A toothed belt turns the lead screw of a wafer lift at a third of the motor's speed. This is the pulley on the screw. Datum: the top of the bearings' inner rings at z 0.

- Screw: 8 mm diameter, with a flat 0.5 mm deep and 6 mm long, centred at z 9.5.
- Inner rings: 11.5 mm outside. A locknut above clamps the pulley onto them with 1.9 kN.
- A fixed ring with a 16.5 mm bore surrounds the screw up to z 5.4. Its screw heads reach z 8.4, outside radius 10.2.
- Belt: 6 mm wide, 3 mm pitch, round teeth, fitted from above. The motor's pulley has 15 teeth, from z 14 to 21.5.
- A loose disc under the locknut closes the top of the belt's track.
- Torque: 0.17 N·m.
- 100 a year.

A third of the speed from 15 teeth means 45 teeth, so the rim is 42.2 mm across. The teeth run from z 14 to 21.5, level with the motor's.

The pulley is also the spacer between locknut and bearings. An 11 mm collar reaches down through the fixed ring and bears only on the inner rings. With its inner edge broken, its end face has 34 mm², so 1.9 kN gives 56 MPa, which 6061-T6 carries.

Above the collar, from z 6, the hub is 17 mm. That clears the fixed ring by 0.6 mm and the screw heads by 1.7 mm. An M3 set screw in the hub meets the flat at z 9.5. The bore is 8.02 mm.

Only the lower flange, 46 mm by 1.2 mm, is part of the pulley. The top stays open so that the belt can go on from above.

The blank is turned, then the 45 round grooves are milled, which needs no special gear cutter for 100 pieces. It is anodised.

The model, in CadQuery:

```python
"""Screw pulley."""

import math
import cadquery as cq

SHEET = 1.2
EDGE = 0.4
SHELF_Z = 268.5
SHELF_T = 16
SHELF_TOP = SHELF_Z + SHELF_T / 2
THRUST_BEARING = (8, 19, 6)
THRUST_TOP = SHELF_TOP - 1
COLLAR_D = 11
BELT_PITCH = 3
BELT_CORD = 0.38
SCREW_TEETH = 45
TOOTH_GAP, TOOTH_DEPTH, TOOTH_TIP, TEETH_Z, TEETH_W = 2.05, 1.2, 0.25, 289.5, 7.5
HUB_D = 17
HUB_H = 8
SET_SCREW_DOWN = 4.5
PULLEY_FLANGE_D = 46


def turned(*outline):
    """Revolves (diameter, z) corners about z."""
    return (
        cq.Workplane("XZ")
        .polyline([(d / 2, z) for d, z in outline])
        .close()
        .revolve(360, (0, 0), (0, 1))
    )


def pulley_d(teeth):
    return teeth * BELT_PITCH / math.pi - 2 * BELT_CORD


def toothed_rim(teeth, bore):
    """Round grooves, and teeth with rounded corners, from z = 0 up."""
    r = pulley_d(teeth) / 2
    grooves = (
        cq.Workplane("XY")
        .polarArray(r - TOOTH_DEPTH + TOOTH_GAP / 2, 0, 360, teeth)
        .circle(TOOTH_GAP / 2)
        .extrude(TEETH_W)
    )
    return (
        cq.Workplane("XY")
        .circle(r)
        .extrude(TEETH_W)
        .cut(grooves)
        .edges("|Z")
        .fillet(TOOTH_TIP)
        .faces(">Z")
        .workplane(origin=(0, 0, TEETH_W))
        .hole(bore)
    )


# z = 0 is the foot of the teeth; its nose bears on the inner rings
bore, nose = THRUST_BEARING[0] + 0.02, THRUST_TOP - TEETH_Z
pulley = turned(
    (bore, nose + EDGE), (bore + 2 * EDGE, nose), (COLLAR_D, nose), (COLLAR_D, -HUB_H), (HUB_D, -HUB_H), (HUB_D, -SHEET),
    (PULLEY_FLANGE_D, -SHEET), (PULLEY_FLANGE_D, 0), (bore, 0),
).union(toothed_rim(SCREW_TEETH, bore))

set_screw = cq.Workplane("XZ", origin=(0, 0, -SET_SCREW_DOWN)).circle(3 / 2).extrude(-HUB_D / 2)

result = pulley.cut(set_screw)
```
